The middle one of three concentric drive lines in a robot's forearm needs its long member. Distances run forward from the elbow joint's axis.

Rear: a gear with a 35 mm bore and two flats 31 apart, open to you from z = 118 to 150, with an M5 set screw at z = 143 that presses on one flat. Behind z = 118 the bore is filled by the hub of the inner shaft's gear, 30 mm across, which turns at its own speed and must not be touched. Front: a steel end sleeve, 35 outside and 30.5 inside, whose rear face is at z = 1,018; the two are joined for good and then run as one.

A 22 mm shaft turns inside. Outside there is a 42 mm bore, which narrows to 37 between z = 897 and 1,003. The line is supported at z = 116 and, inside the sleeve, at z = 1,047.

It carries 36 N m at peak, reversing, at up to 2,400 rpm. The surroundings are dry. 300 pieces a year.

The room settles the section. A tube of 35 × 4 leaves 2.5 mm round the inner shaft and 1 mm in the 37 throat. It sags only 0.03 mm under its own weight, so that 1 mm is safe.

Torque hardly loads it: 36 N m × 17.5 mm / 95,000 mm⁴ = 6.6 MPa. Speed matters more. Over the 931 mm between supports it would whirl at about 6,200 rpm, well above 2,400.

S355 tube is cheap and welds well, though the end sleeve's C45 must be preheated. Tube drawn to 35 can come out under 34.96, so 38 × 5.5 is bought, which has the same bore. It is sawn to 898 mm, so that it starts at z = 120, 2 mm clear of the inner gear's hub, then turned and ground outside to 34.96, which slips into the gear and matches the sleeve, so both can lie in one V jig for a butt weld. Two flats, 30.96 apart and 30 long, are milled at the rear. They leave 2 mm of wall, turn the tube with its gear and give the set screw a flat to press on.

CAD program (build123d, mm):

```python
"""J5 tube."""

from dataclasses import dataclass
from typing import NamedTuple
from build123d import *

EDGE = 0.5  # chamfer on turned corners
SLIP, TIGHT = 0.04, 0.01  # off a shaft that slides in; the step of a close fit
JOURNAL = 0.005  # on a shaft that turns in a thin ball bearing, ground to k5


@dataclass(frozen=True)
class Turned:
    """A round piece along z: steps (diameter, the z where each ends) from start; circlip grooves (diameter, z, width)."""

    start: float
    outside: tuple
    inside: tuple = ()
    grooves: tuple = ()
    mouth: float = EDGE  # the chamfer where the bore ends
    lead: int = 0  # the outside tapers for a lip seal at the start (-1) or the end (1)

    @property
    def end(self):
        return self.outside[-1][1]


class Teeth(NamedTuple):
    module: float
    count: int
    start: float
    end: float

    @property
    def tip(self):
        return self.module * (self.count + 2)


FOREARM_LENGTH = 1210
BEARINGS = {"6002": (15, 32, 9), "6906": (30, 47, 9), "6909": (45, 68, 12), "6010": (50, 80, 16), "6812": (60, 78, 10), "NA6908": (40, 62, 40), "GE40": (40, 62, 28)}


def seat_of(bearing):
    """The bore that its outer ring is pressed into: lightly where a small or thin ring sits in steel or iron, and those have C3 clearance."""
    return BEARINGS[bearing][1] - (TIGHT if bearing in ("6002", "6906", "6909") else 2 * TIGHT)


J4_FACE = FOREARM_LENGTH - 247
FOREARM_NOSE = (116, 140, 172)  # diameter, from and to
CIRCLIPS = {15: (14.3, 1, 1.1, 3.6), 30: (28.6, 1.5, 1.6, 5), 45: (42.5, 1.75, 1.85, 6.7), 60: (57, 2, 2.15, 7.4)}  # DIN 471: groove, thickness, groove's width, lugs


def clip_groove(d, z):
    return ((CIRCLIPS[d][0], z, CIRCLIPS[d][2]),)


GEAR_TEETH = {4: Teeth(2, 60, 106, 120), 5: Teeth(2, 55, 89, 103), 6: Teeth(2, 42, 72, 86)}


class Tube(NamedTuple):
    """One of three drive tubes inside each other. Two flats at its rear end fit its gear; a splined sleeve at its front end slides over a stub."""

    d: float
    wall: float
    flats: float
    start: float
    end: float


STUBS = {4: Teeth(1, 43, -62, -36), 5: Teeth(0.8, 35, -176, -150), 6: Teeth(0.8, 16, -225, -197)}
SPLINE_DEPTH = 24
MOUTH = 2
SLEEVE_LENGTH = 40
TUBES = {4: Tube(50, 4, 46, 152, J4_FACE + STUBS[4].end - 2), 5: Tube(35, 4, 31, 120, FOREARM_LENGTH + STUBS[5].end - 2), 6: Tube(22, 5, 18, 74, FOREARM_LENGTH + STUBS[6].end - 2)}
BROACH_ROOMS = {axis: round(teeth.module * (teeth.count + 2.5) + 0.5, 1) for axis, teeth in STUBS.items()}
SPLINE_SLEEVES = {axis: Turned(end - SLEEVE_LENGTH, ((d - SLIP, end),), ((BROACH_ROOMS[axis], end - SPLINE_DEPTH), (d - 2 * wall, end)), mouth=MOUTH) for axis, (d, wall, _, _, end) in TUBES.items()}
LET_IN = 4
GEAR_BEARING = {4: FOREARM_NOSE[1], 5: GEAR_TEETH[4].start + LET_IN, 6: GEAR_TEETH[5].start + LET_IN}  # where each one's bearing begins
GEARS = {
    4: Turned(GEAR_TEETH[4].start, ((GEAR_TEETH[4].tip, GEAR_TEETH[4].end), (78, 132), (65, GEAR_BEARING[4]), (60 + JOURNAL, GEAR_BEARING[4] + 11), (60 - SLIP, 186)),
              ((101, GEAR_BEARING[5]), (seat_of("6909"), GEAR_BEARING[5] + 12), (61, 127), (TUBES[4].flats, 186)), clip_groove(60, GEAR_BEARING[4] + 10), lead=1),
    5: Turned(GEAR_TEETH[5].start, ((GEAR_TEETH[5].tip, GEAR_TEETH[5].end), (58, 108), (50, GEAR_BEARING[5]), (45 + JOURNAL, 150)),
              ((69, GEAR_BEARING[6]), (seat_of("6906"), GEAR_BEARING[6] + 9), (42, 105), (TUBES[5].flats, 150)), clip_groove(45, GEAR_BEARING[5] + 12)),
    6: Turned(GEAR_TEETH[6].start, ((GEAR_TEETH[6].tip, GEAR_TEETH[6].end), (34, GEAR_BEARING[6]), (30 + JOURNAL, 118)), ((TUBES[6].flats, 118),), clip_groove(30, GEAR_BEARING[6] + 9)),
}
UP = (Align.CENTER, Align.CENTER, Align.MIN)
CUT = Mode.SUBTRACT


def outline(points, plane=Plane.XY):
    """A face through corners (x, y) or (x, y, radius)."""
    with BuildSketch(plane) as sketch:
        with BuildLine():
            Polyline(*[point[:2] for point in points], close=True)
        make_face()
        for x, y, radius in (point for point in points if len(point) > 2):
            fillet(sketch.vertices().sort_by_distance((x, y, 0))[0], radius)
    return sketch.sketch


def revolved(points, plane=Plane.XY):
    """A solid of revolution about the plane's normal, through corners (radius, height) or (radius, height, corner radius)."""
    with BuildPart() as solid:
        revolve(outline(points, Plane(plane.origin, x_dir=plane.x_dir, z_dir=-plane.y_dir)), Axis(plane.origin, plane.z_dir))
    return solid.part


def tube(inner, outer, start, end, plane=Plane.XY):
    return revolved([(inner / 2, start), (outer / 2, start), (outer / 2, end), (inner / 2, end)], plane)


axis = 5

d, wall, flats, start, _ = TUBES[axis]
with BuildPart() as shaft:
    add(tube(d - 2 * wall, d - SLIP, start, SPLINE_SLEEVES[axis].start))
    with Locations(*[(side * ((flats - SLIP) / 2 + wall), 0, start) for side in (1, -1)]):
        Box(2 * wall, d, GEARS[axis].end - start, align=UP, mode=CUT)

result = shaft.part
```
